- A battery pack with live terminals on top is carried below a steel cylinder rod and its 41 mm coupling. This part keeps them apart.
- Datum: midway between two M4 threads, 18 mm apart across the tool, in the underside of an aluminium foot. The threads are 10 mm deep.
- The foot's flat underside is 32 mm wide from 13 mm ahead of the datum to 19 mm behind it.
- The coupling's lowest point is 19.5 mm above this plane; the tallest pack's top is 21 mm below it, or 16 mm when the pack is picked at its highest. Keep at least 10 mm clear over the pack.
- Ahead, a moving jaw's face comes to 146 mm from the datum. The tops of both jaws' pads lie 10 mm below the plane.
- Load: its own weight and a careless hand, 50 N.
- Dry indoor air; 60 a year.

The part must insulate, so metal is out. Phenolic laminate is stiff enough as a flat sheet, and a router cuts outline and holes in one set-up.

A 5 mm sheet leaves 16 mm over the tallest pack, 11 mm when it is picked at its highest, and 5 mm over the jaws' pads. It is 140 mm wide, well beyond the 41 mm coupling on both sides. It runs 141 mm ahead of the screws and stops 5 mm short of the closed jaw, so over the widest pack part of the coupling is left unguarded.

Beyond the foot, 128 mm stands free. If only the 32 mm strip in line with the foot resists, a 50 N push at the front edge gives 50 x 128 / 133 mm³ = 48 MPa, which the laminate bears.

The two screws' heads face the terminals. Bores 9 mm wide and 2.7 mm deep put the 2.2 mm button heads 0.5 mm below the surface and leave 2.3 mm of laminate under them. With screws only 18 mm apart, the sheet can twist a little; it carries nothing, so I accept that.

The model, in CadQuery:

```python
"""Pole guard.

The origin is the middle of the top face's rear edge, 13 mm behind the brief's datum; -y points ahead and +z up.
"""

import cadquery as cq

SIDES = (-1, 1)
CLEARANCE = {4: 4.5, 5: 5.5, 6: 6.6, 8: 9, 10: 11}
FOOT_GUARD_HOLES = [(s * 9, -31) for s in SIDES]
GUARD_W, GUARD_L, GUARD_T, GUARD_R, GUARD_Y = 140, 154, 5, 8, -18
GUARD_BORE, GUARD_SINK = 9, 2.7  # the screws' heads lie below the face that looks at the pack's poles
GUARD_SCREWS = [(x, y - GUARD_Y) for x, y in FOOT_GUARD_HOLES]


def make_pole_guard():
    underside = cq.Plane(origin=(0, 0, -GUARD_T), xDir=(1, 0, 0), normal=(0, 0, -1))
    return (
        cq.Workplane("XY")
        .box(GUARD_W, GUARD_L, GUARD_T)
        .translate((0, -GUARD_L / 2, -GUARD_T / 2))
        .edges("|Z")
        .fillet(GUARD_R)
        .copyWorkplane(cq.Workplane(underside))
        .pushPoints([(x, -y) for x, y in GUARD_SCREWS])  # the underside's y points ahead
        .cboreHole(CLEARANCE[4], GUARD_BORE, GUARD_SINK)
    )


result = make_pole_guard()
```
